On a spray gun, a threaded ring pulls the air cap home by its flange. Painters set the cap's angle first and then tighten the ring, and the cap must not turn with it. This part goes between the two.

- The ring's bore is 34.2 mm. Its flat lip reaches in to 29 mm.
- The cap's flange is 33.8 mm across and 2 mm thick; in front of it the cap is 28 mm across.
- A wire clip behind the flange keeps the cap in the ring. From clip to lip there is 3.4 mm for flange and part together, and the cap must still turn freely when the ring is slack.
- Air at up to 7 bar behind the flange must not escape past the lip. It presses the cap forward with up to 630 N.
- Paint and gun wash reach it.
- One per gun, 10,000 guns a year.

The part has to seal and slide at the same time, among solvents. PTFE does all three. Rubber would grip the cap and carry it round.

It is a flat washer, turned and parted off from bar, 33.4 mm outside and 28.8 mm inside. That leaves 0.4 mm all round to the ring's bore and to the cap, so it drops in and does not bind.

At 1 mm thick, with the 2 mm flange, it fills 3 mm of the 3.4 mm available. The remaining 0.4 mm lets the cap turn when the ring is slack. Tightened, the washer bears on the lip from 29 to 33.4 mm, or 216 mm². The air's 630 N then presses it with 2.9 MPa, which PTFE carries.

The model, in CadQuery:

```python
"""Slip ring."""

import cadquery as cq

SLIP_D, SLIP_BORE, SLIP_T = 33.4, 28.8, 1  # seals the ring's lip, and lets it turn without dragging the cap

result = cq.Workplane("XY").circle(SLIP_D / 2).circle(SLIP_BORE / 2).extrude(SLIP_T)
```
